We need a small pressure plate for the slip clutch in a robot's neck drive, 1,500 a year. It turns with the shaft and presses a fibre washer against the pinion, so that a head turned by hand slips and the gears survive.

The shaft is 8 mm across, with a flat 3 mm from its axis. The fibre washer is 8.2 x 16 x 1 mm. On the other side stands a coil spring, 13.5 mm outside and 9.1 mm inside, 22 mm long when free, with 40 N/mm. Plate and spring share 18.5 mm between the fibre washer and a fixed stop, and the spring must press with 190 to 220 N. The plate passes up to 0.4 N m to the shaft. It runs dry and indoors.

Since plate and spring share a fixed length, the plate's thickness sets the clutch. The force limits leave it 1.25 to 2.0 mm. Sheet of 1.52 mm leaves 16.98 mm for the spring, which then presses with 5.02 x 40 = 201 N, and nobody has to adjust anything.

The disc is 16 mm across, so it backs the whole fibre washer. Its D-shaped hole is 8.2 mm with the flat at 3.1 mm, which lets it slide along the shaft under the spring and still turn with it. The torque bears near the end of the flat, about 2.65 mm from its middle: 0.4 / 0.00265 = 150 N, which the steel edge takes.

I laser-cut it from 304 stainless. It needs no plating, so no coating can wear off into the friction face. Tumbling takes off the burrs that would cut the fibre.

The model, in FreeCAD:

```python
"""Pan clutch plate."""

import FreeCAD as App
import Part
from FreeCAD import Vector

SHEET = 1.52
ARM_FLAT = (3, 24)
ARM_SHAFT_D = 8
PAN_CLUTCH_D = 16


def d_shape(d, flat, zs):
    """A shaft or bore along z with a flat at y = flat."""
    height = zs[1] - zs[0]
    shaft = Part.makeCylinder(d / 2, height, Vector(0, 0, zs[0]))
    beyond_flat = Part.makeBox(2 * d, d, height, Vector(-d, flat, zs[0]))
    return shaft.cut(beyond_flat)


def clutch_plate(d, t, shaft, flat):
    plate = Part.makeCylinder(d / 2, t)
    return plate.cut(d_shape(shaft + 0.2, flat + 0.1, (0, t)))


def make_pan_clutch_plate():
    return clutch_plate(PAN_CLUTCH_D, SHEET, ARM_SHAFT_D, ARM_FLAT[0])


result = make_pan_clutch_plate()
Part.show(result)
```
